A lineman's lever outside our SF6 tank turns a crank inside it. Design the shaft that passes through the wall.

Take the inner face of the seal cartridge as datum. Outward from it there are 25 mm bushes at 0 to 10 and 29 to 39 mm, with two O-rings for a 25 mm shaft between them. The lever's hub, 22 mm in bore, lies at 46 to 72 mm, with a 10 mm cross pin at 58 mm. Inward, the crank's hub has a 19 mm square hole from 4 to 30 mm. It must let the shaft slide a little, as the wall moves with pressure.

The shaft is pushed out from the inside through the fitted O-rings, which must not be cut. Gas at 0.07 MPa pushes it outward, and vacuum before filling draws it in; it must stay put in both cases.

The worst torque is 400 N at 277 mm, or 111 N m. The outer end stands in rain and frost, -40 to 50 °C, for the switch's whole life. 800 a year.

Rust under the O-rings would let the gas out, so the shaft is stainless. Its weakest section is the lever end, 21.94 mm thick less a 10 mm cross hole, where 111 N m makes about 100 MPa of shear. 304 would yield at roughly 120 MPa, so the bar is 17-4PH, turned, and ground where seals and bushes run.

The lever end is thinner than the 24.94 mm journal, so the pin hole's edges pass the O-rings with room for a fitting sleeve. A cone of about 15° then leads the rings onto the journal. The only groove at journal size lies on the tank's side of the cartridge and never passes the seals.

That groove holds a circlip against the cartridge's inner face. It carries the gas thrust of 0.07 x 489 = 34 N.

The inner end is milled to an 18.94 mm square, 27 mm long. This is 1 mm more than the crank's hub, so the shaft can slide. Under vacuum, the square's shoulders stop it at the hub.

CAD program (OpenSCAD, mm):

```openscad
// Input shaft. A circlip behind the cartridge takes the thrust of the gas, and the square's shoulders keep it from going in; no hole or groove at the journal's size passes the seals.
// z runs outward from the shaft's inner end; the cartridge's inner face is at z = 30. Names in _Y are places measured inward from the tank's front rim.

$fn = 96;

PLAY = 0.2;
RUN = 0.06;
END_RECESS = 25;
BOSS_H = 33;
BOSS_SPIGOT_L = 9;
LEVER_Y = -38;
HUB_D = 40;
HUB_L = 26;
HUB_PIN_Y = -24;
SHAFT_D = 25;
SQUARE = 19;
HUB_PIN_D = 10;
SHAFT_END_D = 22;  // the pinned end passes the O-rings in a fitting sleeve, and a cone of 15 degrees leads on to the journal
SHAFT_LEAD_L = 5.5;
CARTRIDGE_Y = [END_RECESS - BOSS_H + 3, END_RECESS + BOSS_SPIGOT_L];
FRONT_SIDE_Y = 51;
BUSH_FLANGE = 3;
CRANK_T = 9.8;
INPUT_Y = FRONT_SIDE_Y + BUSH_FLANGE + PLAY + CRANK_T;
CRANK_HUB_L = 26;
INPUT_SQUARE_L = CRANK_HUB_L + 1;  // the square slides in its hub as the front plate breathes between vacuum and fill
ALONG_X = [0, 90, 0];
eps = 0.01;

r = (SHAFT_D - RUN) / 2;
end = (SHAFT_END_D - RUN) / 2;
length = INPUT_Y - LEVER_Y - 1;
lead = INPUT_Y - LEVER_Y - HUB_L;

// The rounding between the journal and the cone
LEAD_R = 4;
lead_angle = atan((r - end) / SHAFT_LEAD_L);
lead_arc_z = lead - SHAFT_LEAD_L - LEAD_R * tan(lead_angle / 2);
lead_steps = 8;

// The half section (radius, z) of the shaft.
module profile() {
    polygon(concat(
        [[0, 0], [r - 1.5, 0], [r, 1.5]],
        [for (i = [0 : lead_steps])
            let (a = lead_angle * i / lead_steps)
            [r - LEAD_R + LEAD_R * cos(a), lead_arc_z + LEAD_R * sin(a)]],
        [[end, lead], [end, length - 1.5], [end - 1.5, length], [0, length]]
    ));
}

// What is milled off a shaft to leave its driving square.
module flats(across = SQUARE) {
    difference() {
        circle(SHAFT_D);
        square(across - RUN, center = true);
    }
}

module groove(inner, outer, z, width) {
    rotate_extrude()
        translate([inner / 2, z])
            square([(outer - inner) / 2, width]);
}

difference() {
    rotate_extrude() profile();

    translate([0, 0, -eps])
        linear_extrude(INPUT_SQUARE_L + eps) flats();

    groove(23.9, SHAFT_D, INPUT_Y - CARTRIDGE_Y[1] - 0.1 - 1.3, 1.3);  // DIN 471 25

    translate([0, 0, INPUT_Y - HUB_PIN_Y])
        rotate(ALONG_X)
            cylinder(d = HUB_PIN_D, h = HUB_D, center = true);
}
```
